White top housing of a round robot vacuum; 60,000 a year. Datum: body centre on the floor, x forward, y left, z up, in mm.

The chassis meets it at radius 160, z 22.5 behind, and at radius 150, z 31 in front. Seven 2.9 mm thread-forming screws rise from posts ending at z 56, at (113, ±64), (-20, ±141), (-66, ±122) and (-149, 0). A bumper covers the front from x 5.5; two 5 mm coil springs push it out at y ±48, z 65.5.

Two containers lift out upward, and the chassis is their floor. The bin, with its ribs, is 104 x 161 at z 65, centred at x -26, with 3° of taper. The tank lies behind x -84, from y 9 to 106, within radius 144, with 1.5°.

A disc of radius 146 lies above, its underside at z 73.5: a lid behind x 55 and, across a 0.8 mm seam, a fixed front panel ahead of it. Fan air leaves at the tail. Spilt water must not reach the circuit board ahead of x 58.

The lid turns on 4 mm pins at (69, ±70), z 70.5, and a 7 x 11 latch at (-128, 0) holds it. Six 2.2 mm screws hold the front panel from below, at (60.5, ±54.5), (60.5, ±85.5) and (122, ±35); its keys work through the deck at x 111.5. A switch panel, 40 wide and up to z 53.5, sits in the outer wall at -131° from x. Infrared boards look out through the front wall at 0° and ±65.5°, and bump switches reach through it at ±35°. Two drop switches at (34, ±100), their tops at z 66.3, must be kept down on their pegs. Air ducts meet the bin in front, 69 wide up to z 54, and behind, 64 wide about y -34 up to z 37. A 4 mm air hose enters the tank's well at z 19.5.

This is one large visible piece with many seats, so I mould it in ABS with 2.5 mm outer walls. The white wall leans in by 1.8°, which also frees it from the mould.

A deck at z 71 ties everything together. Two wells with 2 mm walls hang from it, tapered like the containers, so that these come free as soon as they rise. The wells have no floors, since the chassis serves as one.

Screw bosses hang from the deck down to z 56, where the posts end. Their 2.3 mm pilots suit the 2.9 mm screws.

Against spills, a rim 1 mm high surrounds the tank's well, and a dam crosses the deck at x 29, well behind the board. The dam ends at z 72.9, 0.6 below the lid.

The dam alone would not keep the board dry. Water on the shut lid comes through the seam at x 55, 26 mm ahead of the dam, and the dam stops 10 mm short of the deck's edge at each end; from there the level deck leads to the key window, which lies open above the board. So a closed rim surrounds that window on the deck, 1.4 mm thick and up to z 72.9, with its sides at y ±21 and its ends at x 86 and 135. Where the front panel hangs down to z 71.7, a strip of soft closed-cell foam, 2 mm wide and 1.5 mm thick, takes the rim's place: from y -16 to 16 at the rear end, and from y -20.3 to 20.3 at the front end. Both strips are glued to the deck, and the panel squeezes them to 0.7 mm. The screw cups at (60.5, ±54.5) and (122, ±35) also lie above the board, so all six cups have rims up to z 72.9 too.

The water then falls through the hinge slots, beside the board but onto the wheel motors. I ask the designer of the wheel housings for a splash roof over each motor: 2 mm thick, from x 28 to 56 and from 58 to 85 mm out to each side, sloping down toward the front, and all of it below the leads that cross at z 52.

Air leaves through nine slanted slots a side, 3 mm wide, in a shallow scoop. They need one slide in the mould, and the two spring pockets at the front need another.

CAD program (CadQuery, mm):

```python
"""Upper shell."""

import math
import cadquery as cq

SIDES = (1, -1)  # left, right
WALL, THIN, RIB = 2.5, 2, 1.4  # skins, inner walls, ribs
DRAFT = 1  # degrees
RADIUS, HEIGHT = 160, 78
LEAN = 1.8  # degrees by which the white wall leans in
BAND_Z, SKIRT_Z, RIM_Z = 18.5, 22.5, 76.5  # foot of the black band, foot and top of the white wall
RIM_IN, GROOVE_R, GROOVE_Z = 154.5, 151, 73
SHELL_END = -1
INNER_R, SPLIT_Z = 150, 31  # wall behind the bumper, and where chassis and shell meet on it
GAP_RIB = (0.3, 9, 152, 66.5)  # stands on that wall in each gap: from x to x, out to y, top
FLOOR_Z, FLAT_R = 11, 135  # underside, flat out to this radius
RAMP = (BAND_Z - FLOOR_Z) / (RADIUS - 1.5 - FLAT_R)
DECK_Z = 71  # under lid and front panel
CEILING = DECK_Z - WALL
TOWERS = [(113, 64), (113, -64), (-20, 141), (-20, -141), (-66, 122), (-66, -122), (-149, 0)]  # shell screws
TOWER_Z = 56
VENT_Z = (32.5, 63)
VENT_WIDE, VENT_PITCH, VENT_SLANT = 3, 11, 36
VENT_FIRST, VENT_EDGE, VENT_COUNT = 76, 76.5, 9  # foot of the outermost slot, side of the field, slots a side
SCOOP_Z, SCOOP_DEEP, SCOOP_SHIFT = (29.5, 66), 1.2, 9  # the shallow scoop round them
DISC_R = 146
DISC_Z = 76
DISC_UNDER = DISC_Z - WALL
STRIP_TIP = 42
PLATE_Z = (73.5, 74.8)
KEY_X = 111.5
KEY_SIZE = (38, 13)
PANEL_SCREWS = [(60.5, 85.5), (60.5, -85.5), (60.5, 54.5), (60.5, -54.5), (122, 35), (122, -35)]  # one each side of a hinge takes the open lid's leverage
PANEL_SEAT = 68
HINGE_X, HINGE_Y, HINGE_Z = 69, 70, 70.5
HINGE_WIDE = 12
HINGE_PIN = 4
HINGE_REACH = 9
HINGE_SCREWS = (36, 44)
LATCH_X = -128
LATCH_SIZE = (7, 11, 16)
WINDOW_Z = 52
SIDE_ANGLE = 65.5
GUIDE_Y = 48
BUMP_SPRING_X, BUMP_SPRING_Z = 130, 65.5
BUMP_ANGLE = 35
BUMP_SWITCH = (145.05, -5)
PANEL_ANGLE, PANEL_WIDE, PANEL_TOP = -131, 40, 53.5
AXLE_X = -13
ARM = 54
PIVOT_X = AXLE_X + ARM
HOOD_Z = 60.5
DROP_SWITCH = (PIVOT_X - 9.1, 100.2)  # midway between the left drop switch's two pegs
SENSOR_ANGLES = (0, SIDE_ANGLE, -SIDE_ANGLE)
NOSE_NOTCH, SIDE_NOTCH = 56, 40  # width of the opening in the shell for the infrared boards at the nose and at the sides
NOTCHES = (NOSE_NOTCH, SIDE_NOTCH, SIDE_NOTCH)
BIN_DRAFT = 3
WELL_X, WELL_Y = (-78.5, 26.5), 81  # at the deck
OUTLET = (-34, 26, 50, 14)
DUCT_WIDE = 69
DUCT_TOP = 54
PLENUM_TOP = 37
PLENUM_NECK = 64
TANK_X, TANK_Y, TANK_R, TANK_DRAFT = -83.8, (8.6, 106), 144.5, 1.5  # its well, at the deck; the tank holds 180 ml
AIR_AT = (-93, 97)
AIR_ANGLE = 23
HOSE_D = 4
HOSE_Z = 19.5
DAM_X, SPILL_Z = 29, DISC_UNDER - 0.6  # the dam, and the top of all that keeps spilt water from the board
KEY_RIM = (85.3, 135.7, 16, 21.7)  # round the key window: from x to x, and at its rear end from y out to y
SWITCH_T = 5.8  # case thickness
SMALL_CLEAR = 2.4
LARGE_D, LARGE_PILOT = 2.9, 2.3


def slope(degrees):
    return math.tan(math.radians(degrees))


def both(points):
    """The points on the left, and their mirror images on the right."""
    return [(x, side * y) for side in SIDES for x, y in points]


def group(parts):
    """Several parts on one workplane."""
    return cq.Workplane().newObject([part.val() for part in parts])


def at(points, part):
    """A copy of the part at each point."""
    return group([part.translate((x, y, 0)) for x, y in points])


def turn(part, angle):
    return part.rotate((0, 0, 0), (0, 0, 1), angle)


def oblong(x0, x1, y0, y1, r=0):
    sketch = cq.Sketch().push([((x0 + x1) / 2, (y0 + y1) / 2)]).rect(abs(x1 - x0), abs(y1 - y0)).reset()
    return sketch.vertices().fillet(r).reset() if r else sketch


def centred(long, wide, r=0, at=(0, 0)):
    return oblong(at[0] - long / 2, at[0] + long / 2, at[1] - wide / 2, at[1] + wide / 2, r)


def track(a, b, wide):
    """A round-ended strip between two centres."""
    angle = math.degrees(math.atan2(b[1] - a[1], b[0] - a[0]))
    return cq.Sketch().push([((a[0] + b[0]) / 2, (a[1] + b[1]) / 2)]).slot(math.dist(a, b), wide, angle=angle).reset()


def figure(points):
    """A polygon; a third number rounds that corner."""
    corners = [p[:2] for p in points]
    sketch = cq.Sketch().polygon([*corners, corners[0]])
    for x, y, r in (p for p in points if len(p) == 3):
        sketch = sketch.reset().vertices(cq.NearestToPointSelector((x, y, 0))).fillet(r)
    return sketch.reset()


def drafted(outline, z0, z1, draft=DRAFT):
    """The outline at z0, extruded to z1 and narrowing on its way."""
    part = cq.Workplane("XY").placeSketch(outline).extrude(abs(z1 - z0), taper=draft)
    if z1 < z0:
        part = part.mirror("XY")
    return part.translate((0, 0, z0))


def turned(profile):
    """An (r, z) profile revolved about z, its seam to the rear left."""
    return turn(cq.Workplane("XZ").placeSketch(figure(profile)).revolve(360, (0, 0, 0), (0, 1, 0)), 137)


def along_x(outline, x0, x1):
    """A (y, z) outline extruded from x0 to x1."""
    return cq.Workplane("YZ", origin=(x0, 0, 0)).placeSketch(outline).extrude(x1 - x0)


def along_y(outline, y0, y1):
    """An (x, z) outline extruded from y0 to y1."""
    return cq.Workplane("XZ", origin=(0, y1, 0)).placeSketch(outline).extrude(y1 - y0)


def cone(d, z0, z1, draft=0):
    """Diameter d at z0, narrowing toward z1; a negative draft widens it."""
    return turned([(0, z0), (d / 2, z0), (d / 2 - abs(z1 - z0) * slope(draft), z1), (0, z1)])


def bore(d, z0, z1, draft=0, lead=0):
    """A hole from its mouth at z0 to z1, with a lead-in chamfer."""
    way = math.copysign(1, z1 - z0)
    mouth = [(d / 2 + lead, z0), (d / 2, z0 + way * lead)] if lead else [(d / 2, z0)]
    return turned([(0, z0), *mouth, (d / 2 - abs(z1 - z0) * slope(draft), z1), (0, z1)])


def skin(z):
    """Radius of the white wall at height z."""
    return RADIUS - (z - SKIRT_Z) * slope(LEAN)


def drum(inset, z0=BAND_Z, z1=HEIGHT):
    """The solid within the white wall's surface, less the inset."""
    return turned([(0, z0), (skin(z0) - inset, z0), (skin(z1) - inset, z1), (0, z1)])


def over_pan(lift):
    """All that lies higher than the chassis' underside by the lift."""
    return turned([(0, FLOOR_Z + lift), (FLAT_R, FLOOR_Z + lift), (170, FLOOR_Z + lift + (170 - FLAT_R) * RAMP), (170, 90), (0, 90)])


def behind(x):
    return oblong(-180, x, -180, 180)


def shell_body():
    """The shell's outside, as a solid."""
    rim = [(0, SKIRT_Z), (RADIUS, SKIRT_Z), (skin(RIM_Z), RIM_Z, 0.5), (RIM_IN, RIM_Z, 1), (GROOVE_R, GROOVE_Z, 1.5), (DISC_R + 1.2, GROOVE_Z), (DISC_R + 1, DECK_Z), (0, DECK_Z)]
    ends = figure([(SHELL_END, -157.5), (SHELL_END, 157.5), (SHELL_END - 20, 177.5), (-180, 177.5), (-180, -177.5), (SHELL_END - 20, -177.5)])
    inner = turned([(0, SPLIT_Z), (INNER_R, SPLIT_Z), (INNER_R - 0.7, DECK_Z, 1), (0, DECK_Z)])
    return turned(rim).intersect(drafted(ends, SKIRT_Z - 1, HEIGHT, LEAN)).union(inner)


def tank_outline(inset):
    x0, x1, y0, y1 = -170, TANK_X - inset, TANK_Y[0] + inset, TANK_Y[1] - inset
    return (
        cq.Sketch()
        .circle(TANK_R - inset)
        .push([((x0 + x1) / 2, (y0 + y1) / 2)])
        .rect(x1 - x0, y1 - y0, mode="i")
        .reset()
        .vertices()
        .fillet(5.5 - inset)
        .reset()
    )


def wells():
    """The rooms for bin and tank."""
    return group([drafted(oblong(*WELL_X, -WELL_Y, WELL_Y, 8), DECK_Z, FLOOR_Z, BIN_DRAFT), drafted(tank_outline(0), DECK_Z, FLOOR_Z, TANK_DRAFT)])


def arch(y, wide, z0, z1, draft, r=2):
    """A (y, z) opening that is open below and narrows upward."""
    top = wide / 2 - (z1 - z0) * slope(draft)
    return figure([(y - wide / 2, z0), (y + wide / 2, z0), (y + top, z1, r), (y - top, z1, r)])


def duct_notches():
    hose = along_x(arch(0, HOSE_D + 2.4, FLOOR_Z, HOSE_Z + HOSE_D / 2 + 0.6, BIN_DRAFT, 1), 4, 14)
    return group([
        along_x(arch(0, DUCT_WIDE + 1.6, FLOOR_Z, DUCT_TOP + 0.6, BIN_DRAFT, 1), WELL_X[1] - 5, WELL_X[1] + 3),
        along_x(arch(OUTLET[0], PLENUM_NECK + 1.6, FLOOR_Z, PLENUM_TOP + 0.6, BIN_DRAFT, 1), WELL_X[0] - 3, WELL_X[0] + 5),
        turn(hose, AIR_ANGLE).translate((*AIR_AT, 0)),
    ])


def wall_notches():
    """Openings for the switch panel, the infrared boards, and the bump switches, which they keep on their pegs."""
    return group([
        turn(along_x(arch(0, PANEL_WIDE + 1.2, SKIRT_Z - 1, PANEL_TOP + 0.15, DRAFT, 2.5), INNER_R, RADIUS + 2), PANEL_ANGLE),
        *[turn(along_x(arch(0, notch, SPLIT_Z - 1, WINDOW_Z + 7, DRAFT), 140, INNER_R + 2), angle) for angle, notch in zip(SENSOR_ANGLES, NOTCHES)],
        *[turn(along_x(arch(-side * BUMP_SWITCH[1], 16, SPLIT_Z - 1, SPLIT_Z + SWITCH_T + 0.3, DRAFT, 1), 140, INNER_R + 2), side * BUMP_ANGLE) for side in SIDES],
    ])


def gap_ribs():
    x0, x1, y, top = GAP_RIB
    return group([drafted(oblong(x0, x1, side * (INNER_R - 1.5), side * y), SPLIT_Z, top, 0.6) for side in SIDES])


def hinge_slots():
    return group([drafted(oblong(HINGE_SCREWS[0] - 5.5, HINGE_X + 5.5, y - HINGE_WIDE / 2 - 0.35, y + HINGE_WIDE / 2 + 0.35, 1), DECK_Z, HINGE_Z - 5) for y in (HINGE_Y, -HINGE_Y)])


def vent_slots():
    """Slanted slots, shortened where they meet the side or the middle of the field."""
    (z0, z1), run, slots = VENT_Z, slope(VENT_SLANT), []
    for k in range(VENT_COUNT):
        foot = VENT_FIRST - k * VENT_PITCH
        low, high = max(z0, z0 + (4 - foot) / run), min(z1, z0 + max(VENT_EDGE + 4.5 - foot - 4.5 * k, 0) / run + 5.5)
        slots += [track((side * (foot + (low - z0) * run), low), (side * (foot + (high - z0) * run), high), VENT_WIDE) for side in SIDES]
    return group([along_x(slot, -RADIUS - 2, -130) for slot in slots])


def spring_pockets():
    pocket = cone(5.8, INNER_R, BUMP_SPRING_X, 0.6).rotate((0, 0, 0), (0, 1, 0), 90)
    return group([pocket.translate((0, side * GUIDE_Y, BUMP_SPRING_Z)) for side in SIDES])


under_rim = GROOVE_Z - WALL
room = turned([(0, SKIRT_Z - 1), (skin(SKIRT_Z - 1) - WALL, SKIRT_Z - 1), (skin(73.3) - WALL, 73.3), (RIM_IN, 73.3), (GROOVE_R + 1, under_rim), (DISC_R + 3.2, under_rim), (DISC_R + 3, CEILING), (0, CEILING)])
behind_scoop = drum(WALL, SKIRT_Z + 4).cut(drum(WALL + SCOOP_DEEP - SCOOP_SHIFT).translate((SCOOP_SHIFT, 0, 0)))
shell = shell_body().cut(room.cut(behind_scoop).intersect(drafted(behind(SHELL_END - 2.9), SKIRT_Z - 2, HEIGHT, LEAN)))
shell = shell.cut(turned([(0, SKIRT_Z - 1), (INNER_R - THIN + 0.2, SKIRT_Z - 1), (INNER_R - 0.7 - THIN, CEILING), (0, CEILING)]))
shell = shell.union(gap_ribs())

# exhaust vents in their scoop
scoop = drum(-2, *SCOOP_Z).cut(drum(SCOOP_DEEP - SCOOP_SHIFT).translate((SCOOP_SHIFT, 0, 0)))
shell = shell.cut(scoop.intersect(drafted(behind(-130), SKIRT_Z, HEIGHT, 0)))
shell = shell.cut(vent_slots())

# wells for bin and tank; the chassis is their floor
walls = [
    drafted(oblong(WELL_X[0] - THIN, WELL_X[1] + THIN, -WELL_Y - THIN, WELL_Y + THIN, 8 + THIN), DECK_Z - 1, FLOOR_Z, BIN_DRAFT),
    drafted(tank_outline(-THIN), DECK_Z - 1, FLOOR_Z, TANK_DRAFT),
]
shell = shell.union(group([wall.intersect(over_pan(WALL + 0.4)) for wall in walls]))
shell = shell.cut(wells())
shell = shell.union(drafted(tank_outline(-RIB), DECK_Z, DECK_Z + 1, 0).cut(drafted(tank_outline(0), DECK_Z, DECK_Z + 1, 0)))  # rim against spills
shell = shell.union(drafted(centred(RIB, 272, 0, (DAM_X, 0)), DECK_Z, SPILL_Z, 0))
x0, x1, y0, y1 = KEY_RIM
for side in SIDES:  # two halves of the key window's rim; glued foam strips join them under the front panel
    half = figure([(x0, side * y0), (x0, side * y1), (x1, side * y1), (x1, side * (y1 - RIB)), (x0 + RIB, side * (y1 - RIB)), (x0 + RIB, side * y0)])
    shell = shell.union(drafted(half, DECK_Z, SPILL_Z, 0))
shell = shell.cut(duct_notches())
shell = shell.cut(wall_notches())

backing = drafted(oblong(153, 154.8, -7, 7), GROOVE_Z + 0.8, PANEL_TOP + 0.8, 0.6)  # backs the panel's top edge, with two gussets
gusset = along_y(figure([(144, CEILING + 1), (144, CEILING - 1), (152, PANEL_TOP + 1.3), (154, PANEL_TOP + 1.3), (154, GROOVE_Z - 1), (149, GROOVE_Z - 1), (149, CEILING + 1)]), -8, 8)
shell = shell.union(turn(backing, PANEL_ANGLE))
for side in SIDES:
    plate = drafted(oblong(140, 156, side * 4 - 0.8, side * 4 + 0.8), GROOVE_Z, PANEL_TOP, 0.6)
    shell = shell.union(turn(plate.intersect(gusset), PANEL_ANGLE))

keeper = drafted(centred(RIB, 8), CEILING + 0.5, HOOD_Z + SWITCH_T + 0.3)  # keeps a drop switch on its pegs
shell = shell.union(at(both([(DROP_SWITCH[0] + 1.8, DROP_SWITCH[1])]), keeper))

# under the tip of the strip
tip = [(STRIP_TIP + 7, 0)]
shell = shell.union(at(tip, cone(8, DECK_Z - 0.1, PLATE_Z[0] - 0.1, DRAFT)))
shell = shell.cut(at(tip, bore(5.2, PLATE_Z[0], DECK_Z, DRAFT)))

# pockets for the bumper springs
within = cone(2 * INNER_R - 3, SPLIT_Z, DECK_Z)
for side in SIDES:
    block = drafted(oblong(BUMP_SPRING_X - THIN, 150, side * GUIDE_Y - 4.4, side * GUIDE_Y + 4.4, 1), CEILING + 1, BUMP_SPRING_Z - 4.3)
    shell = shell.union(block.intersect(within))
shell = shell.cut(spring_pockets())

# hinge slots with the seats for the hinge pins
hinges = both([(HINGE_X, HINGE_Y)])
shell = shell.union(at(hinges, drafted(centred(8.4, 2 * HINGE_REACH + 4.4, 1), CEILING + 1, HINGE_Z - 4)))
shell = shell.cut(at(hinges, along_y(track((0, HINGE_Z), (0, DECK_Z + 3), HINGE_PIN + 0.2), -HINGE_REACH - 0.3, HINGE_REACH + 0.3)))
shell = shell.cut(hinge_slots())

# latch, key window, cups for the front panel's screws, bosses for the chassis screws
shell = shell.cut(drafted(centred(LATCH_SIZE[0] + 0.2, LATCH_SIZE[1] + 0.2, 0.3, (LATCH_X, 0)), CEILING, DECK_Z, 0))
shell = shell.cut(drafted(centred(KEY_SIZE[0] + 7, 35, 9, (KEY_X, 0)), CEILING, DECK_Z, 0))
shell = shell.union(at(PANEL_SCREWS, cone(9, CEILING + 0.2, PANEL_SEAT - THIN, DRAFT)))
shell = shell.union(at(PANEL_SCREWS, cone(9, DECK_Z - 0.1, SPILL_Z, DRAFT)))  # rim against spills
shell = shell.cut(at(PANEL_SCREWS, bore(5.7, SPILL_Z, PANEL_SEAT, DRAFT, 0.4)))
shell = shell.cut(at(PANEL_SCREWS, bore(SMALL_CLEAR, PANEL_SEAT, PANEL_SEAT - THIN)))
shell = shell.union(at(TOWERS, cone(2 * LARGE_D + 0.6, TOWER_Z, DECK_Z - 0.1, -0.7)))
shell = shell.cut(at(TOWERS, bore(LARGE_PILOT, TOWER_Z, CEILING, 0.6, 0.3)))

result = shell
```
